This latch keeps the lid of a chip test socket shut and lets one finger open it. Datum: board's top under the chip's centre; y back, z up.

It turns on a 1.5 mm shaft in the lid at y -19.5, z 12.5. The lid gives it a recess 16.8 wide with its floor at z 13, running back to y -6.2, and an open fork in front of y -16.8. A tongue on the lid, |x| up to 5.5, z 9 to 11, has its front face at y -20.4 and stops the return.

The base's catch is 18 wide. Its edge is at y -20.1 and its underside at z 4.5, with free room behind to y -18.4 and a ramp above. The hook must snap in by itself as the lid comes down. A 3 mm spring at y -14.2 pushes up from below, its top at z 16.1.

The catch pulls with 40 N. A finger may press 30 N at the end of travel. We build 3,000 a year.

Hook, lever and finger tab make one injection moulding in PPS-GF40. The mould opens along the tab, so the hook is no undercut; side pins form the bore and the spring's seat.

The hook reaches to y -18.9, a 1.2 mm overlap centred under the shaft. The 40 N pull then has no lever to open it. The leg is 1.6 mm thick and 16.3 mm wide, and bends with 40 x 1.7 = 68 N mm, or 10 MPa. A slope under the hook rides over the catch as the lid shuts.

The tab's edge is at y -11.4, z 15.5. It drops 2.5 mm to the recess's floor, which turns the latch 17° and swings the hook about 1.2 mm clear of the catch. Pressed harder, the tab rests on that floor. Two 2 mm cheeks carry the shaft beside the tongue. The lip in front is stepped for the finger, and the sides have draft both ways from the crest.

The model, in CadQuery:

```python
"""Latch."""

from math import radians, tan
import cadquery as cq

DRAFT = 1
SLOPE = tan(radians(DRAFT))
PLAY = 0.25  # between mouldings
BORE = 1.6
SHAFT_L = 39.4
HINGE_Y = 19.5
LATCH_Y, LATCH_Z = -HINGE_Y, 12.5
CATCH_Y = LATCH_Y - 0.6
CATCH_Z = (4.5, 4.65)
RECESS_W = 16.8
LATCH_W, LATCH_R, CHEEK_W = RECESS_W - 2 * PLAY, 2.2, 2
TAB_Y, TAB_Z, CREST_Y, CREST_Z = -11.4, (15.5, 17.3), -21, 17.9
LIP_Y, LIP_Z, GRIP_Y, GRIP_STEP = -24, 16, (-22.1, -22.7), 0.4
LEG_Y, LEG_END = (-22, CATCH_Y - 0.3), 2
HOOK_Y, HOOK_LAND = 2 * LATCH_Y - CATCH_Y, 0.2  # the hook bears right under the shaft
SPRING_Y, SPRING_Z, SPRING_SEAT = -14.2, (10.3, 16.1), 3.4

front, back = LEG_Y
root_z = TAB_Z[0] - (TAB_Y - back) * SLOPE
half = LATCH_W / 2

# hook, leg, tab and stepped finger lip
corners = [
    (front, LEG_END, 0.5), (back - 0.1, LEG_END), (HOOK_Y, CATCH_Z[0] - HOOK_LAND), (HOOK_Y, CATCH_Z[0]),
    (back, CATCH_Z[0], 0.2), (back, root_z, 0.5), (TAB_Y, TAB_Z[0]), (TAB_Y, TAB_Z[1], 0.8), (CREST_Y, CREST_Z),
    (GRIP_Y[0], CREST_Z - GRIP_STEP), (GRIP_Y[1], CREST_Z - GRIP_STEP), (LIP_Y, CREST_Z - 2 * GRIP_STEP, 0.4),
    (LIP_Y, LIP_Z, 0.4), (front, LIP_Z - 0.5, 1.6),
]
latch = (
    cq.Workplane("YZ", origin=(-half, 0, 0))
    .polyline([corner[:2] for corner in corners])
    .close()
    .extrude(LATCH_W)
)
for y, z, radius in (corner for corner in corners if len(corner) == 3):
    latch = latch.edges("|X").edges(cq.selectors.NearestToPointSelector((0, y, z))).fillet(radius)

# two cheeks carry the shaft
cheek_x = half + (1 - CHEEK_W) / 2
cheek_z = (LATCH_Z - LATCH_R, LIP_Z)
cheeks = (
    cq.Workplane("ZX", origin=(0, back, 0))
    .pushPoints([(sum(cheek_z) / 2, x) for x in (-cheek_x, cheek_x)])
    .rect(cheek_z[1] - cheek_z[0], CHEEK_W + 1)
    .extrude(LATCH_Y + LATCH_R - back, taper=DRAFT)
    .edges("|X").edges(">Y").edges("<Z")
    .fillet(LATCH_R - 0.1)
)
latch = latch.union(cheeks)

# draft on the sides, both ways from the crest
side = [(half - abs(y - CREST_Y) * SLOPE, y) for y in (LIP_Y - 1, CREST_Y, TAB_Y + 1)]
latch = latch.intersect(
    cq.Workplane("XY")
    .polyline(side + [(-x, y) for x, y in side[::-1]])
    .close()
    .extrude(CREST_Z + 1)
)

# spring seat
latch = latch.cut(
    cq.Workplane("XY", origin=(0, SPRING_Y, root_z))
    .circle(SPRING_SEAT / 2)
    .extrude(SPRING_Z[1] - root_z)
)
latch = latch.cut(
    cq.Workplane("YZ", origin=(-SHAFT_L / 2, LATCH_Y, LATCH_Z))
    .circle(BORE / 2)
    .extrude(SHAFT_L)
)

result = latch
```
